A lattice brace steadies the water lance of a washing drone, and this is the piece at its front end that holds the lance. One per aircraft, 100 a year.

Datum: the lance's axis, at the rear face of your part. The lance is a thin aluminium tube, 28 mm in diameter. The brace's two sides are 3 mm aluminium lattices that arrive from behind. Their outer faces are 51 mm apart, and they reach from 23 mm below the axis to 33 mm above it. The lance is fitted from below with the brace already on the aircraft. A separate cap then closes under it: 43.2 mm wide, 16 mm long, from 1 to 17 mm ahead of your rear face, with M3 screws 17.5 mm either side of the axis.

The jet's recoil is 25 N, nearly along the lance, and the steady load across it is about 10 N. Stiffness matters more than strength. Outdoors, wet.

The collar has to join the lattices for good and still let the lance go, so it is half a clamp, milled from 6061-T6, which welds well to the brace's aluminium. Milling gives a true seat for a thin tube that a bent strap would dent.

It is 22 mm long and as wide as the brace, 51 mm. Its rear face runs from 25 mm below the axis to 33 mm above, so each lattice side meets metal over its full height and can be welded there.

Below the axis I cut a fork 44 mm wide. The lance enters through it, and the cap follows with 0.4 mm of play each side between cheeks 3.5 mm thick. The half bore is 28.2 mm, 0.2 over the tube, and the cap presses the lance up into it.

The M3 threads are 10 mm deep and start at the fork's ceiling, half a millimetre above the axis. The top slopes down to the front, where the metal does little.

CAD program (CadQuery, mm):

```python
"""Brace collar. x points ahead and z up; the datum, the lance's axis at the rear face, is at (610, 0, 270)."""

import cadquery as cq

LANCE_Z = 270
LANCE_D = 28
CLAMP_T = 16
CLAMP_GAP = 1
COLLAR_X, COLLAR_L, COLLAR_W, COLLAR_Z = 610, 22, 51, (245, 303)
STRUT = 3.5
COLLAR_SEAT, COLLAR_FORK, COLLAR_BOLT_Y, COLLAR_THREAD = LANCE_D + 0.2, COLLAR_W - 2 * STRUT, 17.5, 11  # a cap between the collar's cheeks clamps the lance
PITCH = {3: 0.5, 4: 0.7, 5: 0.8, 6: 1}


def tapped(m, depth, point):
    """A blind thread going up from point, drilled three pitches deeper to a 118 degree point."""
    d = m - PITCH[m]
    drill_depth = depth + 3 * PITCH[m]
    return (
        cq.Workplane("XZ", origin=point)
        .polyline([
            (0, 0),
            (m / 2, 0),
            (m / 2, depth),
            (d / 2, depth),
            (d / 2, drill_depth),
            (0, drill_depth + 0.3 * d),
        ])
        .close()
        .revolve(360, (0, 0), (0, 1))
    )


front = COLLAR_X + COLLAR_L
collar = (
    cq.Workplane("XZ")
    .polyline([(COLLAR_X, COLLAR_Z[0]), (front, COLLAR_Z[0]), (front, COLLAR_Z[1] - 7), (COLLAR_X, COLLAR_Z[1])])
    .close()
    .extrude(COLLAR_W / 2, both=True)
    .edges("|Y and >X")
    .fillet(5)
)

# room for the cap
room = cq.Workplane("XY", origin=(COLLAR_X, 0, COLLAR_Z[0])).box(
    COLLAR_L, COLLAR_FORK, LANCE_Z + CLAMP_GAP / 2 - COLLAR_Z[0], centered=(False, True, False)
)
seat = cq.Workplane("YZ", origin=(COLLAR_X, 0, LANCE_Z)).circle(COLLAR_SEAT / 2).extrude(COLLAR_L)
collar = collar.cut(room).cut(seat)

for s in (-1, 1):
    collar = collar.cut(
        tapped(3, COLLAR_THREAD, (COLLAR_X + 1 + CLAMP_T / 2, s * COLLAR_BOLT_Y, LANCE_Z - CLAMP_GAP / 2))
    )

result = collar
```
